- Middle section of a dust filter can on the suction side of a blower.
- Datum: the can's axis, and the top of the flange on which the shell stands. The flange's bore is 160 mm.
- A domed steel cap, 170 mm in diameter with a 1.2 mm wall, closes the top at 165 mm.
- Inlet tube: 50.8 mm outside, radial, 125 mm up; its direction is 0 degrees.
- Valve nipple: 41.9 mm outside, radial, 52 mm up, at −40 degrees.
- Two curved bracket plates hold the can from outside, at 155 degrees.
- Inside stands a filter cartridge of 116 mm diameter; air must flow round it.
- Vacuum: up to 380 mbar. Indoors, with knocks in transport.
- 100 a year.

The vacuum asks for very little: 0.038 × 85/1.2 = 2.7 MPa round the wall. Thin sheet under outside pressure can buckle before it yields, but that is far off too: even over a free length of 200 mm it takes about 0.92 × 210,000 × (1.2/85)^2.5 × 85/200 = 1.9 MPa, fifty times the vacuum, which leaves ample room for the two openings and a dent. I take 1.2 mm sheet because the cap has the same wall, and two equal edges weld evenly.

The shell is 170 mm outside, flush with the cap, and 165 mm high. About 26 mm remains all round the cartridge for the air.

DC01 rolls easily. The blank is cut flat, rolled to a cylinder and closed with one straight weld. I put that seam at 90 degrees, clear of both openings and of the brackets. The two openings are 51.2 and 42.3 mm, each 0.4 mm larger than its tube, so the tubes slip in and can be welded round. The finished can is powder-coated in one piece. At this volume, rolling needs no tool of its own, whereas a drawn can would.

The part in CadQuery (millimetres):

```python
"""Filter shell."""

import cadquery as cq

SPIGOT_D = 50.8
CAN_D = 170
CAN_T = 1.2
CAN_H = 168
CAN_FLANGE_T = 3
CAN_PORT_Z = 128
CAN_PORT_TURN = 115
G114 = 41.9
LOAD_Z = 55
LOAD_TURN = 75

SHELL_PORTS = [(SPIGOT_D / 2 + 0.2, CAN_PORT_Z - CAN_FLANGE_T, 0), (G114 / 2 + 0.2, LOAD_Z - CAN_FLANGE_T, LOAD_TURN - CAN_PORT_TURN)]  # radius, height, turn

part = (
    cq.Workplane("XY")
    .circle(CAN_D / 2)
    .circle(CAN_D / 2 - CAN_T)
    .extrude(CAN_H - CAN_FLANGE_T)
)
for r, z, turn in SHELL_PORTS:
    port = cq.Workplane("YZ", origin=(0, 0, z)).circle(r).extrude(CAN_D)
    part = part.cut(port.rotate((0, 0, 0), (0, 0, 1), turn))

result = part
```
